- Ties the inner wall of a vacuum chamber's roof to its outer jacket, across the cooling water. 150 a year, six per chamber.
- Datum: rear face of the door flange, x = 0; chamber's middle, y = 0.
- The inner wall is 8 mm thick and the jacket 5; the water space between them is 10 high.
- The stays stand on three lines across the roof, at x = 140, 340 and 540, two on each line, within y = ±300.
- Water and vacuum together press the inner wall away from the jacket with 0.351 MPa. The wall yields at about 170 MPa.
- Up to 5 l/min of water, and any air, must pass from bay to bay along the middle, to an outlet of 12 mm bore at x = 280, y = 20.
- The jacket goes on after the stays and closes the space, so its side can then be reached only from outside.
- Always wet.

Each stay is a short tie under water that must not dam the roof. I saw it from 20 × 10 flat bar in 304L, like the plates it joins, so welds and water meet one metal. The 10 side fills the water space exactly and sets its height.

A width of 20 on a pitch of 200 leaves the wall spans of 180, or 0.351 × 180² / (2 × 8²) = 89 MPa. It also gives a broad backing for the jacket's weld, which is laid from outside through a 5 mm slot and has 7.5 of bar on either side.

Each stay is 280 long, so the two on a line leave a 40 gap in the middle. The gap passes 40 × 10 = 400 mm², over three times the outlet's 113, and every bay can send its water and air there.

The stay itself is hardly loaded: 0.351 × 200 × 600 / (560 × 20) = 3.8 MPa.

CAD program (build123d, mm):

```python
"""Roof stay. Its origin is the middle of its underside, which lies on the inner wall: x = 140, 340 or 540 and y = -160 or 160 from the chamber's datum."""

import math
from build123d import *

CUT = Mode.SUBTRACT
WATER_GAP = 10
STAY_L = 600
STAY_W = 20
STAY_GAP = 40  # the roof's stays are parted in the middle, so that all four bays drain to the outlet
ROOF_STAY_L = (STAY_L - STAY_GAP) / 2


def span(size):
    return -size / 2, size / 2


xs = span(STAY_W)
ys = span(ROOF_STAY_L)
t = WATER_GAP
holes = ()
windows = ()
slots = ()

with BuildPart() as piece:
    with BuildSketch():
        with Locations((xs[0], ys[0])):
            Rectangle(xs[1] - xs[0], ys[1] - ys[0], align=Align.MIN)
        for x, y, d in holes:
            with Locations((x, y)):
                Circle(d / 2, mode=CUT)
        for x, y, length, width in windows:
            with Locations((x, y)):
                Rectangle(length, width, mode=CUT)
        for x, y, length, width in slots:
            with Locations((x, y)):
                SlotOverall(length, width, rotation=math.degrees(math.atan2(y, x)), mode=CUT)
    extrude(amount=t)

result = piece.part
```
